The underside of a pool cleaner's sealed motor housing needs a lid that keeps water out at 3 m depth, 0.03 MPa. Taking the joint face as zero height and x ahead of, y left of the centre, the housing's walls have their inner faces at x ±48.3 and y −118.3 and 88.3, with a flange out to x ±65, y −135 and 105. Twelve 4.2 mm thread-forming screws pass it at (±24, −130), (±60, −99, −43, 13 and 69) and (±24, 100) and reach 12 mm below the joint; an O-ring of 3.5 mm cord seals it. Four feet meet the lid 4 mm below the joint at (±60, −59 and 53), and a 4.2 mm screw goes down through flange and lid into each. Inside it carries a control board with holes at (±36, −105 and −41), and a leak probe at (−28, 45). It must also press the motor's heat sink rearward on to its pad: the plate is 148 mm wide and its forward face ends at x −45.3, height 12. Yearly volume: 30,000.

Outside pressure pushes this lid on to the housing, so the screws only have to squeeze the O-ring. The groove is 2.7 mm deep for the 3.5 mm cord, a squeeze of 23%, and 4.7 mm wide, which leaves the cord room to spread. An inner lip 5 mm high centres the housing.

Glass-filled polypropylene, injection moulded, is stiff and unharmed by pool water. The plate is 4 mm thick, and ribs 7 mm deep underneath keep it flat between the screws. The screw bosses lie outside the seal, so their holes can run right through.

Board posts stand 10 mm high and the probe's post 7 mm, so a leak is sensed at the floor before it reaches the board. Three upright wedges have sloping tips. As the unit closes they slide in ahead of the heat sink's free end and press it rearward to its pad, without screws where no driver could reach.

The model, in build123d:

```python
"""Motor base, drawn at its height in the cleaner: z = 0 is the ground under the wheels, and the joint face lies at z = 36."""

import math
from build123d import *

PUMP_X = 15
THICK = 4
THIN = 2.5
DRAFT = 0.6
PILOT = 3.3
CLEAR = 4.6
BOSS = 9
SMALL_PILOT = 2.3
SMALL_BOSS = 7
LEAD_IN = 0.5
UNIT_X, UNIT_Y, UNIT_FAR, UNIT_R, UNIT_TOP, UNIT_FOOT, UNIT_WALL, UNIT_FLANGE = 50, 120, 90, 12, 170, 36, THICK, THICK
GASKET_OUT = 2.3
GROOVE_DEPTH = 2.7
GROOVE_W = 4.7
FLANGE_OUT = 15
FLANGE_SCREW_OUT, END_SCREW_X = 10, 24  # the screws stand nearly evenly round the O-ring; the end ones keep off the middle, where a boss for the drive shaft's seals stands out from the housing's right end, in a screwdriver's way
UNIT_SCREWS = [(side * x, y) for side in (-1, 1) for x, y in (
    (END_SCREW_X, -UNIT_Y - FLANGE_SCREW_OUT), *[(UNIT_X + FLANGE_SCREW_OUT, y) for y in range(-99, 70, 56)], (END_SCREW_X, UNIT_FAR + FLANGE_SCREW_OUT))]
UNIT_FEET = [(side * 60, y) for side in (-1, 1) for y in (-59, 53)]
PUMP_FACE = 154
SINK_T = 2
SINK_LEG = 108
SINK_LEAN = 1
SINK_WEDGES = (-24, 22, 68)
PAD_GAP = 0.8
BOARD_Y = -73
BOARD_H = 46
BOARD_HOLES = [(x, y) for x in (-36, 36) for y in (-32, 32)]
PROBE = (-28, 45)


def tan(degrees):
    return math.tan(math.radians(degrees))


def box(x0, x1, y0, y1, radius=0):
    return [(x0, y0, radius), (x1, y0, radius), (x1, y1, radius), (x0, y1, radius)]


def moved_in(points, inset, closed=True):
    """Corners moved to the left of their way, which is inward on an anticlockwise outline."""
    spots, out = [Vector(p[0], p[1]) for p in points], []
    for k, spot in enumerate(spots):
        ways = [(b - a).normalized() for a, b, real in ((spots[k - 1], spot, k > 0), (spot, spots[(k + 1) % len(spots)], k < len(spots) - 1)) if closed or real]
        left = [Vector(-way.Y, way.X) for way in ways]
        out.append(spot + (left[0] + left[-1]) * (inset / (1 + left[0].dot(left[-1]))))
    return out


def outline(points, plane=Plane.XY, inset=0):
    """A sketch through corners (x, y, corner radius), drawn in by inset."""
    if sum(a[0] * b[1] - b[0] * a[1] for a, b in zip(points, points[1:] + points[:1])) < 0:
        points = points[::-1]
    spots, corners = moved_in(points, inset), []
    for k, spot in enumerate(spots):
        come, go = (spot - spots[k - 1]).normalized(), (spots[(k + 1) % len(spots)] - spot).normalized()
        turn = math.atan2(come.cross(go).Z, come.dot(go))
        radius = max(points[k][2] - inset * math.copysign(1, turn), 0.3) if points[k][2:] and points[k][2] else 0
        back = radius * math.tan(abs(turn) / 2)
        corners.append((spot - come * back, come, spot + go * back))
    edges = []
    for (start, come, end), following in zip(corners, corners[1:] + corners[:1]):
        if start != end:
            edges.append(Edge.make_tangent_arc(start, come, end))
        edges.append(Edge.make_line(end, following[0]))
    return plane * Face(Wire(edges))


def drafted(sketch, z0, z1, draft=DRAFT, inset=0, plane=Plane.XY):
    """An extrusion from z0 that narrows toward z1; sketch is a list of corners, or gives a face for an inset."""
    face = sketch if callable(sketch) else lambda by: outline(sketch, inset=by)
    return Solid.make_loft([plane.offset(z) * face(inset + abs(z - z0) * tan(draft)).outer_wire() for z in (z0, z1)], ruled=True)


def turned(points):
    return Solid.revolve(outline(points, Plane.XZ), 360, Axis.Z)


def post(diameter, z0, z1, draft=DRAFT):
    """A boss or core pin that has its diameter at z0 and narrows toward z1."""
    return turned([(0, z0), (diameter / 2, z0), (diameter / 2 - abs(z1 - z0) * tan(draft), z1), (0, z1)])


def pilot(diameter, mouth, end):
    """A cored hole for a thread-forming screw, with its lead-in."""
    lead = math.copysign(LEAD_IN, end - mouth)
    return turned([(0, mouth), (diameter / 2 + LEAD_IN, mouth), (diameter / 2, mouth + lead), (diameter / 2 - abs(end - mouth) * tan(0.55), end), (0, end)])


def rib(a, b, z0, z1, thickness=2):
    way = Vector(*b) - Vector(*a)
    return drafted(box(0, way.length, -thickness / 2, thickness / 2), z0, z1, plane=Plane(origin=(*a, 0), x_dir=way, z_dir=(0, 0, 1)))


def across(points, plane, half, inset=0):
    """A profile on the plane, extruded to both sides of it."""
    return Solid.extrude(outline(points, plane.offset(-half), inset), plane.z_dir * 2 * half)


def gusset(points, y, root, tip, thickness):
    """A web with a profile in x and z, which stands at y and thins from the height of its root to that of its tip."""
    thick, thin = thickness / 2, thickness / 2 - abs(tip - root) * tan(DRAFT)
    return across(points, Plane.XZ, 200) & across([(y - thick, root), (y + thick, root), (y + thin, tip), (y - thin, tip)], Plane.YZ, 200)


def cut(shape):
    add(shape, mode=Mode.SUBTRACT)


UNIT = box(-UNIT_X, UNIT_X, -UNIT_Y, UNIT_FAR, UNIT_R)
UNIT_SPREAD = (UNIT_TOP - UNIT_FOOT) * tan(1)  # by which the housing is wider at its foot
SINK_TOP = PUMP_FACE + SINK_T
INNER_WALL_X = UNIT_X - UNIT_WALL + (UNIT_TOP - SINK_TOP) * tan(1)  # at the heat sink's bend
SINK_X = PUMP_X + INNER_WALL_X - PAD_GAP


def unit_ring(out0, out1, z0, z1):
    """A ring between two distances outside the housing's top outline, drafted toward z1."""
    return drafted(UNIT, z0, z1, inset=-out1) - drafted(UNIT, z0, z1, -DRAFT, -out0)


PROBE_H = UNIT_FOOT + 7

under = UNIT_FOOT - UNIT_FLANGE
with BuildPart() as base:
    add(drafted(UNIT, UNIT_FOOT, under, inset=-FLANGE_OUT))
    add(unit_ring(UNIT_SPREAD - UNIT_WALL - 2.8, UNIT_SPREAD - UNIT_WALL - 0.4, UNIT_FOOT, UNIT_FOOT + 5))  # lip that centres the housing
    add(unit_ring(GASKET_OUT - 3.5, GASKET_OUT + 2.7, under, under - 1.5))
    for y in range(-95, 66, 40):
        add(rib((-UNIT_X, y), (UNIT_X, y), under, under - 7, THIN))
    for x in (-20, 20):
        add(rib((x, -UNIT_Y), (x, UNIT_FAR), under, under - 7, THIN))
    tip_x, tip_h = PUMP_X - SINK_X + SINK_T - SINK_LEG * tan(SINK_LEAN), SINK_TOP - SINK_LEG
    wedge = [(tip_x - 0.3, UNIT_FOOT), (tip_x, tip_h), (tip_x + 3.5, tip_h + 9), (tip_x + 5, tip_h + 9), (tip_x + 10, UNIT_FOOT)]
    add([gusset(wedge, y, UNIT_FOOT, tip_h + 10, THIN) for y in SINK_WEDGES])  # press the heat sink's leg to its pad as the unit shuts
    cut(unit_ring(GASKET_OUT - GROOVE_W / 2, GASKET_OUT + GROOVE_W / 2, UNIT_FOOT, UNIT_FOOT - GROOVE_DEPTH))
    with Locations(*UNIT_SCREWS):
        add(post(BOSS, under, under - 9))
        cut(pilot(PILOT + 0.1, UNIT_FOOT, under - 9))
    with Locations(*UNIT_FEET):
        cut(post(CLEAR + 0.1, UNIT_FOOT, under))
    for x, y, top in [(*PROBE, PROBE_H), *[(x, BOARD_Y + y, BOARD_H) for x, y in BOARD_HOLES]]:  # the board stands clear of a leak that the probe finds
        add(Pos(x, y) * post(SMALL_BOSS, UNIT_FOOT, top))
        cut(Pos(x, y) * pilot(SMALL_PILOT, top, top - 8.6))

result = base.part
```
